- Pushes one side of a robot vacuum's bumper outward and reports a touch to an optical switch. One serves the right side, one the left; 120,000 a year.
- Datum: its pivot, a 5 mm post; x outward, y forward, z from the arm's mid-plane. Post shoulder at z -2, retaining washer (6 mm across) at z 2.3.
- Bumper's inner wall: touched at x 51.4, y 10.1, its normal 64° from x. It moves back 3.5 mm. The way there is free down to z -4.
- Compression spring, 3.6 mm inside: acts along x at y -11.5 from a fixed seat at x -12.2. It gives 3.7 N at 10.7 mm, and 0.87 N/mm.
- Optical switch: slot 5 mm wide about y -25, from z -3.9 to 3.6; beam at x 8. The beam is blocked at rest and must open within 2 mm of bumper travel.
- Dusty, dry, small swings on every touch.

A small lever that turns dry on a plastic post suits acetal, and moulding gives hub, arm, spring peg and flag in one piece. The acetal is coloured with carbon black, since natural acetal as thin as the flag lets the switch's infrared through.

The hub is 9 mm across with a 5.2 mm hole, and 4 mm thick, which leaves 0.3 mm under the washer. The long arm ends in a 5 mm round that slides along the bumper's wall. With levers of 11.5 and 41.8 mm, the spring's 3.7 N becomes 1 N at the bumper.

The tail is 3 mm wide, so the spring sits at its 10.7 mm. At full travel the spring gives 4.5 N, and the tail sees about 4.5 x 7 / 6 = 5 MPa beside the hub. A 3.2 mm peg holds the coil.

The flag is 1.4 mm thick and 6.8 mm high and laps the beam by 0.6 mm. Were the arm rigid, it would clear after about 1.1 mm of bumper travel. But the spring's load bends the long arm, which is therefore 6 mm wide at the hub and 5 mm at the tip. Its end gives by about 0.9 x 46.4³ / (3 x 2700 x 60) = 0.2 mm. With a little bend in the tail, that puts the clearing off to about 1.4 mm.

The spring never lets go, and within weeks acetal creeps to about twice that bend. The beam then opens at about 1.7 mm, within the 2 mm allowed. A long arm 3 to 4 mm wide would bend by 0.7 mm; its beam would open at about 1.9 mm when new and 2.6 mm after creep, 0.6 mm too late.

Both faces are alike about the parting plane. Turned over, the same piece serves the other side, so one mould is enough.

The part in CadQuery (millimetres):

```python
"""Bumper arm. Alike on both faces, so that one mould serves both sides."""

import math
import cadquery as cq

DRAFT = 1
LEAN = math.tan(math.radians(DRAFT))


def polar(radius, angle, start=(0, 0)):
    return start[0] + radius * math.cos(math.radians(angle)), start[1] + radius * math.sin(math.radians(angle))


BUMPER_R = 150
BUMPER_FOOT = 16
BUMPER_WALL = 2.5
FEELER_AT, FEELER_Z, FEELER_T, FEELER_W, FEELER_TIP, FEELER_POST = (13, 122), 47, 4, 3, 5, 5
FLAG_Y, FLAG_H, FLAG_LAP, FEELER_SPRING_Y = 97, 6.8, 0.6, 110.5
GATE_X = 21
FEELER_SPRING = (0.45, 4.5, 7, 15)


def span(x0, x1, y0, y1, height):
    """A drafted block standing on the parting plane."""
    return (
        cq.Workplane("XY")
        .center((x0 + x1) / 2, (y0 + y1) / 2)
        .rect(x1 - x0, y1 - y0)
        .extrude(height, taper=DRAFT)
    )


x, y = FEELER_AT
wall = BUMPER_R - BUMPER_WALL - (FEELER_Z - BUMPER_FOOT) * LEAN
tip = polar(wall - FEELER_TIP / 2 - 0.02, 64, (-x, -y))
tail, half = FLAG_Y - y, FEELER_W / 2

# The long arm is as wide as its round tip, and wider at the hub: a slimmer one creeps until the beam opens too late
tip_r = FEELER_TIP / 2
hub_r = tip_r + 0.5
heading = math.degrees(math.atan2(tip[1], tip[0]))
swing = math.degrees(math.acos((hub_r - tip_r) / math.hypot(*tip)))
long_arm = (
    cq.Workplane("XY")
    .moveTo(*polar(hub_r, heading - swing))
    .lineTo(*polar(tip_r, heading - swing, tip))
    .threePointArc(polar(tip_r, heading, tip), polar(tip_r, heading + swing, tip))
    .lineTo(*polar(hub_r, heading + swing))
    .close()
    .extrude(FEELER_T / 2, taper=DRAFT)
)

hub = cq.Workplane("XY").circle(FEELER_POST / 2 + 2).extrude(FEELER_T / 2, taper=DRAFT)
stem = span(-half, half, tail - 0.7, 0, FEELER_T / 2)
flag = span(0, GATE_X - x + FLAG_LAP, tail - 0.7, tail + 0.7, FLAG_H / 2)  # the flag in the gate's beam

spring_peg = (
    cq.Workplane("YZ", origin=(0, FEELER_SPRING_Y - y, 0))
    .circle((FEELER_SPRING[1] - 2 * FEELER_SPRING[0] - 0.4) / 2)
    .extrude(-(half + 2.5))
)
post_hole = cq.Workplane("XY").circle((FEELER_POST + 0.2) / 2).extrude(FEELER_T, both=True)

result = (
    hub.union(long_arm)
    .union(stem)
    .union(flag)
    .mirror("XY", union=True)
    .union(spring_peg)
    .cut(post_hole)
)
```
